A humanoid's head nods on a cross, and a post must carry that cross from the chest. From the cross's centre, 5 mm steel pins reach 14 mm to each side, past a cross 17 mm wide that pitches 27° each way; 144 mm lower, two steel chest plates face each other 24 mm ahead and 48 mm behind, each with screw holes 20 mm to either side; and 172 mm below and 22 mm behind lies the 6 mm spindle of two actuators, whose ball ends leave 25 mm between them and pull or push 120 N each. A soft neck skin, about 100 mm wide and 97 mm deep inside, needs support about 49 mm below the centre while the actuators, up to 16 mm thick, pass inside it at 18 mm to each side; allow for a 20 N nudge at the cross, indoors, on 40 robots a year.

Column, fork, foot, actuator lug and skin ring point in different directions, and only 40 are needed. Printing them as one PA12 piece avoids joints and tooling.

The column is 29 × 18 mm outside with a 21 × 11 mm channel, open at the bottom so that powder gets out. The actuators load it mostly along its length: 240 N / 291 mm² = 0.8 MPa. The nudge adds 20 N × 138 mm / 1,300 mm³ = 2.1 MPa at the foot.

- **Top:** two cheeks 4.9 mm thick, their seats drilled to 7.05 mm for lined bronze bushes, so the pins do not run on nylon.
- **Foot:** it fills the 72 mm between the chest plates and takes thread-forming screws at both ends.
- **Tail:** a 12 mm boss, 25 mm long, holds the spindle close to the foot, so the actuators' pull does not bend the column.
- **Ring:** 6 mm high and 0.4 mm proud of the skin's inside, so the skin stretches over it and stays. It is cut away round both actuators.

The model, in FreeCAD:

```python
"""Neck post. From between the chest plates up to the cross, which is its origin; a ring on it carries the neck skin."""

import math
import FreeCAD as App
import Part
from FreeCAD import Vector

X, Y, Z = Vector(1, 0, 0), Vector(0, 1, 0), Vector(0, 0, 1)
LEFT, RIGHT = SIDES = 1, -1
FAR = 400  # reach of a cutting body
SPINE_Y = 10
NECK_Z = 1462
NECK_Y = -2
PILOT_D = 2.3
BOND = 0.05
CHEST_GAP = 72
CHEST_FRONT, CHEST_BACK = SPINE_Y - CHEST_GAP / 2, SPINE_Y + CHEST_GAP / 2
SKIN, STRETCH = 2.5, 0.4  # silicone of Shore 00-30, and how far its rims and sockets are stretched
NECK = [(1360, -84, 84, -56, 64, 2.4, 2.2), (1385, -70, 70, -49, 60, 2.4, 2.2), (1408, -55, 55, -47, 57, 2.2, 2.1), (1430, -47, 47, -45, 51, 2, 2),
        (1455, -41, 41, -43, 44, 2, 2), (1475, -40, 40, -42, 42, 2, 2)]
NECK_HEM = [(-70, 1364), (-34, 1364), (-34, 1398), (-20, 1409), (70, 1409)]
NECK_CHEEK = (9.6, 14.5)
NECK_CHEEK_R = 6.5
NECK_BUSH = (5.04, 7, 4, 11, 1)
POST_CHEEK_W = 18
NECK_ROD = (18, 22)
NECK_FOOT = 1318
NECK_SCREW = 20
NECK_SPINDLE_D = 6
NECK_JACK_LENGTH, NECK_JACK_REACH = 172, 5.5
NECK_LUG = NECK_ROD[0] - NECK_JACK_REACH


def peg(d, at, way, length, back=0):
    """A cylinder from `back` behind a point to `length` along a direction."""
    return Part.makeCylinder(d / 2, length + back, Vector(*at) - way * back, way)


def block(x0, x1, y0, y1, z0, z1):
    return Part.makeBox(abs(x1 - x0), abs(y1 - y0), abs(z1 - z0), Vector(min(x0, x1), min(y0, y1), min(z0, z1)))


def prism(outline, along, lo=-FAR, hi=FAR, r=0):
    """An outline in the other two coordinates, extruded along x or z; r rounds its corners."""
    points = [Vector(lo, u, v) if along == "x" else Vector(u, v, lo) for u, v in outline]
    face = Part.Face(Part.makePolygon(points + points[:1]))
    solid = face.extrude((X if along == "x" else Z) * (hi - lo))
    if r:
        solid = solid.makeFillet(r, [e for e in solid.Edges if abs(e.Length - abs(hi - lo)) < 1e-6])
    return solid


def both(half):
    """Half an outline and its mirror image, as one loop."""
    return [*half, *((-u, v) for u, v in reversed(half))]


def eased(rows, step=14):
    """Rows at even steps, on curves that pass through the given ones and never overshoot them."""
    spans = [math.hypot(b[0] - a[0], max(abs(v - u) for u, v in zip(a[1:], b[1:]))) for a, b in zip(rows, rows[1:])]
    rates = [[(v - u) / h for u, v in zip(a, b)] for a, b, h in zip(rows, rows[1:], spans)]
    slopes = [rates[0], *([2 * p * q / (p + q) if p * q > 0 else 0 for p, q in zip(a, b)] for a, b in zip(rates, rates[1:])), rates[-1]]
    count, out = max(round(sum(spans) / step), 6), []
    for i in range(count + 1):
        s, k = i * sum(spans) / count, 0
        while k < len(spans) - 1 and s > spans[k]:
            s, k = s - spans[k], k + 1
        t, h = s / spans[k], spans[k]
        out.append([(1 + 2 * t) * (1 - t) ** 2 * a + t * (1 - t) ** 2 * h * p + t * t * (3 - 2 * t) * b + t * t * (t - 1) * h * q
                    for a, b, p, q in zip(rows[k], rows[k + 1], slopes[k], slopes[k + 1])])
    return out


def oval(z, x0, x1, y0, y1, front=2, back=2, count=24, start=3):
    """Points round one row: fullness 2 is an ellipse, less is keeled, more is squarer."""
    mid, points = (y0 + y1) / 2, []
    for k in range(count):
        a = 2 * math.pi * (k + start) / count
        c, s = math.cos(a), math.sin(a)
        n = back if s > 0 else front
        r = (abs(c) ** n + abs(s) ** n) ** (-1 / n)
        points.append(Vector((x0 + x1) / 2 + (x1 - x0) / 2 * c * r, mid + (y1 - mid if s > 0 else mid - y0) * s * r, z))
    return points


def sunk(grid, depth, most=2.2):
    """Level sections, each point moved in so that the new surface lies `depth` under the old."""
    out = []
    for k, ring in enumerate(grid):
        below, above, moved = grid[max(k - 1, 0)], grid[min(k + 1, len(grid) - 1)], []
        for i, p in enumerate(ring):
            normal = (ring[(i + 1) % len(ring)] - ring[i - 1]).cross(above[i] - below[i])
            normal.normalize()
            level = Vector(normal.x, normal.y, 0)
            size = level.Length
            moved.append(p - level * (depth * min(1 / size, most) / size))
        out.append(moved)
    return out


def lofted(grid):
    """A smooth solid through rings of points."""
    sections = []
    for ring in grid:
        curve = Part.BSplineCurve()
        curve.interpolate(Points=ring, PeriodicFlag=True, Parameters=[float(i) for i in range(len(ring) + 1)])
        sections.append(Part.Wire([curve.toShape()]))
    return Part.makeLoft(sections, True, False, False, 8)


def neck_cheeks(along, root, width):
    """Two eyes, each widening to its root."""
    inner, outer = NECK_CHEEK
    parts = []
    for s in SIDES:
        parts.append(peg(2 * NECK_CHEEK_R, (s * inner, 0, 0), X * s, outer - inner))
        parts.append(prism(both([(NECK_CHEEK_R - 0.1, 0), (width / 2, root)]), along, s * inner, s * outer))
    return parts


def neck_skin(depth=0):
    return lofted(sunk([oval(*row) for row in eased(NECK, 12)], depth))


outer, half, top = NECK_CHEEK[1], POST_CHEEK_W / 2, -17
foot, front, back, tail = NECK_FOOT - NECK_Z, CHEST_FRONT - NECK_Y, CHEST_BACK - NECK_Y, (NECK_ROD[1], -NECK_JACK_LENGTH)
hem, down = NECK_HEM[-1][1] - NECK_Z, Vector(0, -NECK_Y, -NECK_Z)

post = prism(both([(outer, -half), (outer, half)]), "z", foot, top, r=1)
parts = neck_cheeks("x", top, POST_CHEEK_W - 2)
parts.append(block(-half, half, front, back, foot - 6, foot + 6))
parts += [block(-NECK_SCREW - 5, NECK_SCREW + 5, y, y + t * 11, foot - 6, foot + 6) for y, t in ((front, 1), (back, -1))]
parts.append(prism([(half, foot), (back - 11, foot), (tail[0] + 5, tail[1]), (tail[0] - 5, tail[1])], "x", -half, half))
parts.append(peg(12, (0, *tail), X, NECK_LUG, NECK_LUG))

collar = neck_skin(SKIN - STRETCH).translated(down).common(block(-FAR, FAR, -FAR, FAR, hem + 1, hem + 7))
opening = prism(both([(20, -36), (39, -24), (41, 22), (24, 41)]), "z", r=8).cut(block(-FAR, FAR, -4, 4, -FAR, FAR))
parts.append(collar.cut(opening))
post = post.multiFuse(parts).removeSplitter()

# Seats for the two bushes on an axis, and for the spindle that carries the actuators' balls.
cuts = [peg(NECK_BUSH[1] + BOND, (0, 0, 0), X, NECK_CHEEK[1], NECK_CHEEK[1]),
        peg(NECK_SPINDLE_D + BOND, (0, *tail), X, NECK_LUG, NECK_LUG)]
cuts.append(prism(both([(outer - 4, -5.5), (outer - 4, 5.5)]), "z", foot - 7, -30, r=2))
cuts += [peg(PILOT_D, (s * NECK_SCREW, y, foot), Y, 11, 11) for s in SIDES for y in (front, back)]

result = post.cut(cuts).removeSplitter()
Part.show(result)
```
